Small clinic laboratories spin 0.4 ml tubes in a microcentrifuge whose rotor has upright slots. Needed is a removable carrier that holds eight of these tubes flat in one slot, tips outward.

Interfaces, with heights from the rotor's underside:
- Tube body 5.8 mm in diameter; its rim bears on the side facing the axis.
- The slot is 14 mm wide, runs the rotor's full 60 mm height and is open outward.
- A groove crosses the slot, 19 mm wide and 1.7 mm thick radially. It is open at the top and ends below in a 9.5 mm radius centred at 12 mm.
- The closed lid is at 75.5 mm.

Demands:
- Carry 500 N outward in total, the rating of one slot at 11,500 rpm, at no more than a third of yield.
- Weigh 3.7 g empty, to balance the holder opposite.
- Offer fingers at least 4 mm above the rotor.
- Withstand detergent and 70% ethanol.
- Quantity: 6,000 a year.

Fitting eight tubes into a 60 mm high rotor decides the hole pattern. The holes are 6 mm, 0.2 mm over the tube body, and alternate 3 mm left and right of the centreline, rising 5.7 mm each time. Neighbours are then 8.3 mm apart. One row at that spacing would need 58 mm between its end holes alone, and level pairs, 3 mm either side of the centreline, would leave no web between their holes. With the plate centred, tube bodies are 1.1 mm clear of the slot's walls; the caps are still to be tried.

The webs are 2.28 mm, just over 1.5 times the thickness, so the plate can be blanked and pierced from 1.5 mm sheet. It is 18.6 mm wide with a round foot to suit the groove.

Through one column of holes, bending is at most 62.5 N × 4 mm / 2.0 mm³, about 125 MPa. 7075-T6 yields near 500 MPa, which keeps this under a third. Bare, it would corrode in detergent, so the plate is anodised after piercing. The detergent must be neutral, since alkaline ones attack the anodising; 70% ethanol does not.

A total height of 61.8 mm gives 3.7 g and leaves 4.2 mm above the rotor to grip.

The model, in CadQuery:

```python
"""Narrow holder, drawn flat: y points up in the rotor, from the centre of the foot's radius, which sits 11.7 mm above the rotor's underside."""

import cadquery as cq

HOLDER_W, HOLDER_T, HOLDER_CORNER = 18.6, 1.5, 2  # edges inside the groove
NARROW_TOP = 52.5
NARROW_D, NARROW_HOLES = 6, [(3 * (-1) ** i, 5.7 * i) for i in range(8)]  # for 0.4 ml tubes

result = (
    cq.Workplane("XY")
    .moveTo(-HOLDER_W / 2, 0)
    .threePointArc((0, -HOLDER_W / 2), (HOLDER_W / 2, 0))
    .lineTo(HOLDER_W / 2, NARROW_TOP)
    .lineTo(-HOLDER_W / 2, NARROW_TOP)
    .close()
    .extrude(HOLDER_T)
    .edges("|Z")
    .edges(">Y")
    .fillet(HOLDER_CORNER)
    .faces(">Z")
    .workplane(origin=(0, 0, 0))
    .pushPoints(NARROW_HOLES)
    .hole(NARROW_D)
)
```
